Three bare bus bars run side by side up a panelboard. In a short circuit they push each other apart, and between their end supports they need bracing.

- Bars: 40 × 10 mm with 1 mm edge radii, centred at x = -76.2, 0 and 76.2. Their undersides are the datum, z = 0.
- Braces sit 152.4 mm apart along the bars. The fault's first peak is 73.5 kA.
- At each brace the outer bars have a tapped M6 hole on their centre lines. In the middle bar a screw's tip stands 1.5 mm out of the underside there.
- Stay below z = 10, under the connectors, and below z = 4 at x = ±41 to ±44.
- The connectors are live strips, 12.7 mm wide. At each brace one lies on each outer bar, centred 25.4 mm along the bar from the brace's middle, and reaches inward to x = ±46.5.
- Earthed steel: rails from x = ±116 outward, and the box's back at z = -47.5.
- Between phases, 50.8 mm over insulating surfaces.
- The bars run up to 65 K above a 25 °C room.
- 6,000 a year.

The force comes first: 2·10⁻⁷ × 73,500² / 0.0762 = 14.2 kN/m, or 2.2 kN over 152.4 mm. The brace must take this sideways and still insulate, so it is compression moulded in glass-filled polyester, which keeps its stiffness on warm bars.

It hangs under the bars. A rib stands beside each bar edge, with 0.2 mm of play at the bar's underside, and ends 0.5 mm below the bar's top, clear of the connectors. At its root a rib is 7.4 mm thick and 48 mm long. With the force at half the bar's height, bending gives about 25 MPa.

The ribs also lengthen the surface path between bars, from a straight 36 mm to an estimated 52 mm. They run past the 32 mm wide body on both sides for the same reason; the path round their ends is to be measured.

The connectors undo part of this. Each crosses the end of an outer bar's inner rib, 0.5 mm above it, so with a plain body the path from there to the middle bar is only about 11 mm down the rib's face to the body, 21 mm across and 16 mm over the middle bar's rib: 48 mm, 3 mm short of the 50.8 mm needed. The body therefore has a ridge midway between each two bars, at x = ±38, standing 3 mm out of its top and both sides over the full depth. That adds 6 mm and gives 54 mm. For draft, a ridge narrows from 5 mm at the brace's lower face to 3.3 mm at its top.

The body is 30 mm deep and hollow from below, with a 5 mm seat under each bar. Of its three 6.6 mm holes, the outer two take screws into the bars and the middle one clears the screw tip.

CAD program (FreeCAD, mm):

```python
"""Bus brace. Hangs under the outer bars, and takes 2.2 kN at the rated fault. The middle hole clears a connector's screw.
Drawn upward from its lower face at z = 0; the bars' undersides, the brief's datum, are at z = 30 here."""

import math
import FreeCAD as App
import Part
from FreeCAD import Vector

CLEAR_M6 = 6.6
PLAY = 0.2  # between a bar's edge and a rib, at the bar's underside
DRAFT = 1.5
DEEP_DRAFT = 0.6
BUS_PITCH = 76.2
BUS_W = 40
SUPPORT_W = 32
SUPPORT_WALL = 5
SUPPORT_RIB = 9
SUPPORT_RIB_W = 50
SUPPORT_RIB_H = 9.5
BRACE_H = 30
BRACE_RIDGE = 5  # thickness at the lower face; the draft leaves 3.3 at the top
BRACE_RIDGE_H = 3  # out of the body's top and sides
CASE_FILLET = 1


def spaced(count, pitch):
    return [(k - (count - 1) / 2) * pitch for k in range(count)]


def slope(angle):
    return math.tan(math.radians(angle))


SIDES = (-1, 1)
PHASES = spaced(3, BUS_PITCH)
SUPPORT_SEATS = [(x, 0) for x in PHASES]


def patch(z, xs, width, radius=0):
    """Outline of a level rectangle from xs[0] to xs[1], about y = 0."""
    x0, x1 = xs[0] + radius, xs[1] - radius
    y = width / 2 - radius
    corners = [Vector(x1, y, z), Vector(x0, y, z), Vector(x0, -y, z), Vector(x1, -y, z)]
    if not radius:
        return Part.makePolygon(corners + corners[:1])
    arcs = [Part.makeCircle(radius, p, Vector(0, 0, 1), 90 * k, 90 * (k + 1)) for k, p in enumerate(corners)]
    edges = []
    for arc, following in zip(arcs, arcs[1:] + arcs[:1]):
        edges += [arc, Part.makeLine(arc.Vertexes[-1].Point, following.Vertexes[0].Point)]
    return Part.Wire(edges)


def about(x, length):
    return (x - length / 2, x + length / 2)


def drafted(xs, width, height, angle, corner=0, radius=0):
    """A block that narrows by this draft angle as it rises from z = 0. The radius rounds its far end."""
    inset = height * slope(angle)
    far_corner = corner - inset if corner else 0
    far = patch(height, (xs[0] + inset, xs[1] - inset), width - 2 * inset, far_corner)
    block = Part.makeLoft([patch(0, xs, width, corner), far], True, True)
    if radius:
        block = block.makeFillet(radius, [e for e in block.Edges if abs(e.CenterOfMass.z - height) < 1e-4])
    return block


def saddle_ribs(high):
    return [x + s * ((BUS_W + SUPPORT_RIB) / 2 + PLAY - high * slope(DRAFT)) for x in PHASES for s in SIDES]


def bus_saddle(high):
    """Its ribs hold the bars at their pitch in a short circuit, and run on past its sides to lengthen the creepage.
    Ridges between the bars make up for the connectors, which cross the ends of two ribs."""
    ribs, wall = saddle_ribs(high), SUPPORT_WALL
    saddle = drafted((ribs[0], ribs[-1]), SUPPORT_W, high, DRAFT)
    saddle = saddle.multiFuse([
        drafted(about(x, SUPPORT_RIB), SUPPORT_RIB_W, high + SUPPORT_RIB_H, DRAFT, corner=3, radius=1.5)
        for x in ribs
    ] + [
        drafted(about(x, BRACE_RIDGE), SUPPORT_W + 2 * BRACE_RIDGE_H, high + BRACE_RIDGE_H, DRAFT)
        for x in spaced(2, BUS_PITCH)
    ]).removeSplitter()
    for left, right in zip(ribs, ribs[1:]):
        saddle = saddle.cut(drafted((left + wall / 2, right - wall / 2), SUPPORT_W - 2 * wall, high - wall, DRAFT, corner=3, radius=CASE_FILLET))
    return saddle


brace = bus_saddle(BRACE_H)
for x, y in SUPPORT_SEATS:
    brace = brace.cut(Part.makeCone(
        CLEAR_M6 / 2,
        CLEAR_M6 / 2 + SUPPORT_WALL * slope(DEEP_DRAFT),
        SUPPORT_WALL,
        Vector(x, y, BRACE_H - SUPPORT_WALL),
    ))

result = brace.removeSplitter()
Part.show(result)
```
